We need a support for the forward radar in a spraying drone's nose. It also carries the nose's roof, and stands over a circuit board that must stay accessible.

Datum: the radar's axis, at the level of the frame's bosses.
- Frame: four M4 bosses at x = ±111.5 mm, 12 mm behind the axis and 28 mm ahead. The frame's side ribs stand 237 mm apart.
- Board: on the same level, 186 mm wide, from 12 mm behind to 88 mm ahead.
- Radar: its flat base sits 81 mm up. Four M4 threads on a 90 mm circle, at 45 degrees to the centreline. Its plug comes down the middle.
- Roof: seats at the same 81 mm. M4 screws from above at x = ±68, 84 mm ahead, and x = ±80, 44 mm behind.

The radar weighs 0.47 kg and sees 3 g in a landing. Damp air. 20,000 a year.

Everything above sits on one plane and everything below on another, so a folded hat does the job in one piece. I blank it from 2.5 mm 5052-H32, which folds to an inside radius equal to its thickness.

The legs' inner faces are 197 mm apart, which leaves 5.5 mm beside the board at each side. The feet turn outward to 236 mm overall, just inside the frame's ribs, so their screws can be reached from above. Each leg is 60 mm wide. If 14 N of side load acts at the deck, a leg sees 14 x 81 / 2 = 570 N mm, or 9 MPa.

The deck is 184 x 150 mm, to reach all four roof screws. Those places get 5.4 mm holes for clinch nuts, since nobody can hold a nut under the deck once the roof is on. The radar's screws come from below through 4.5 mm holes, and a 50 mm opening passes its plug.

CAD program (OpenSCAD, mm):

```openscad
/*
Radar bridge. A hat over the cable board: carries the radar and the nose's roof.

z = 0 is the deck's top, 81 mm above the brief's datum. The radar's axis is at x = 0, y = -352, and ahead is toward -y.
*/

$fn = 96;
eps = 0.01;

arm_z = 550;
corner_floor = -33;
tall_boss = 10;
clear_4 = 4.5;
posts = [for (x = [111.5, -111.5], y = [-340, -380]) [x, y]];

bridge_t = 2.5;
bridge_half = 101;
bridge_foot = 118;
bridge_top = 608;
bridge_leg = [-390, -330];
bridge_deck = [[80, -446], [92, -400], [92, -296]];
bridge_port = 50;

radar_y = -352;
radar_screws = [for (k = [0:3]) 45 * [cos(45 + k * 90), sin(45 + k * 90)]];

bridge_height = bridge_top - (arm_z + corner_floor + tall_boss);
bridge_radar_holes = [for (p = radar_screws) [p.x, radar_y + p.y]];
clinch_hole = 5.4;

// Places, or an outline, from their half at +x.
function symmetric(points) = concat(
    points,
    [for (i = [len(points) - 1:-1:0]) [-points[i].x, points[i].y]]
);

roof_screws = symmetric([[68, -436], [80, -308]]);

function arc(centre, r, from, to, steps = 24) =
    [for (i = [0:steps])
        let (a = from + (to - from) * i / steps)
        centre + r * [cos(a), sin(a)]];

module bore(places, d, z0, z1) {
    for (p = places)
        translate([p.x, p.y, z1 - eps])
            cylinder(d = d, h = z0 - z1 + 2 * eps);
}

// The hat's section, bent from sheet: x across, y up.
module hat_section() {
    t = bridge_t;
    shoulder = [bridge_half - 2 * t, -2 * t];
    ankle = [bridge_half + t, 2 * t - bridge_height];

    polygon(symmetric(concat(
        arc(shoulder, 2 * t, 90, 0),
        arc(ankle, t, 180, 270),
        [[bridge_foot, t - bridge_height], [bridge_foot, -bridge_height]],
        arc(ankle, 2 * t, 270, 180),
        arc(shoulder, t, 0, 90)
    )));
}

module deck() {
    translate([0, 0, -bridge_t])
        linear_extrude(bridge_t)
            offset(r = 5) offset(delta = -5)
                polygon(symmetric(bridge_deck));
}

difference() {
    union() {
        translate([0, bridge_leg[1], 0])
            rotate([90, 0, 0])
                linear_extrude(bridge_leg[1] - bridge_leg[0])
                    hat_section();
        deck();
    }
    bore(concat(bridge_radar_holes, posts), clear_4, 0, -bridge_height);
    bore(roof_screws, clinch_hole, 0, -bridge_t);
    bore([[0, radar_y]], bridge_port, 0, -bridge_t, $fn = 180);
}
```
